A toy quadcopter of 21 g has a guard of two rings joined by four posts, and this piece is the lower ring. The posts belong to the upper frame, stand 90° apart on a 49.1 mm radius, and end in flat feet; the frame is moulded in PP copolymer. Taking those feet as zero height, each has a socket that opens downward, 2.5 mm radially by 1.9 mm along the rim and 10.1 mm deep, and narrows upward by 0.6° a side. The ring must match the upper one's outside diameter of 102 mm and stay outside a 46.7 mm radius, where the frame's spokes end. In the worst case the aircraft falls 1.5 m onto the middle of a span, with 0.31 J. The joint is never opened again. The yearly need is 100,000.

The ring has to be stiff for its weight and still bend without breaking. I make it a channel 3.8 mm wide and 3.2 mm high with 0.8 mm walls, round below and open above, which weighs about 1.7 g. PP copolymer takes the large strain of a fall, and the open channel leaves a plain two-part mould.

Under each post the channel is filled, and a 3 mm tenon rises from it. The tip, 2.3 × 1.7 mm, finds the socket with 0.1 mm a side. The root, 2.8 × 2.2 mm over 1.2 mm, is 0.15 mm a side too large, and ultrasound melts it in until the post's foot seats; the play round the tip takes the melt.

The tenons are turned 22.5° from the gates. Gates and weld lines then lie a quarter of a span from a post, where a knock bends the ring least.

CAD program (CadQuery, mm):

```python
"""Lower ring. The posts' feet, the brief's zero height, lie at z = 13.2 here; the tenons point up."""

from math import radians, tan
import cadquery as cq

DRAFT = 1
skin = 0.8
guard_d, ring_w, ring_h = 102, 3.8, 3.3
ring_r = (guard_d - ring_w) / 2
lower_rim = 13.2
post_web = 3.6
tenon_size, tenon_l, tenon_turn = (2.5, 1.9), 3, 22.5  # the last: from the lower ring's gates to its tenons
weld_bite, weld_l, tenon_play = 0.3, 1.2, 0.2  # shear joint: each tenon's root is this much wider than its socket, over this height; the play of its tip takes the melt


def ring(rim, way, inset=0):
    """A guard ring with its flat side at rim and its round back up (1) or down (-1); with inset, its channel."""
    half, straight = ring_w / 2 - inset, ring_h - ring_w / 2
    lean = straight * tan(radians(1.5 * DRAFT))
    a, b = (ring_r - half + lean, rim + way * straight), (ring_r + half - lean, rim + way * straight)
    return (
        cq.Workplane("XZ")
        .moveTo(ring_r + half, rim)
        .lineTo(ring_r - half, rim)
        .lineTo(*a)
        .tangentArcPoint(b, relative=False)
        .close()
        .revolve(360, (0, 0, 0), (0, 1, 0))
    )


def tenon(top, more=0):
    """The socket in a post; wider or narrower, the root and the tip of the lower ring's tenon."""
    length, width = (size + more for size in tenon_size)
    outline = cq.Sketch().rect(length, width).vertices().fillet(0.4 + more / 2)
    return (
        cq.Workplane("XY", origin=(0, 0, lower_rim))
        .placeSketch(outline)
        .extrude(top - lower_rim, taper=0.6)
    )


def at_posts(body):
    """The body at each of the four tenons' places."""
    return (
        cq.Workplane("XY")
        .polarArray(ring_r, tenon_turn, 360, 4)
        .eachpoint(lambda loc: body.val().moved(loc))
    )


def make_lower_ring():
    """Each tenon's tip finds its post; ultrasound melts the wider root into the socket until the post's foot seats. A nest backs the post's walls."""
    web_h = ring_h + 1
    web_root = post_web - 0.2 + 2 * web_h * tan(radians(DRAFT))
    web = (
        cq.Workplane("XY", origin=(0, 0, lower_rim - ring_h))
        .rect(2 * ring_w, web_root)
        .extrude(web_h, taper=DRAFT)
    )
    channel = ring(lower_rim, -1, skin).cut(at_posts(web))
    peg = (
        tenon(lower_rim + tenon_l, -tenon_play)
        .faces(">Z")
        .edges()
        .chamfer(0.25)
        .union(tenon(lower_rim + weld_l, weld_bite))
    )
    return ring(lower_rim, -1).cut(channel).union(at_posts(peg))


result = make_lower_ring()
```
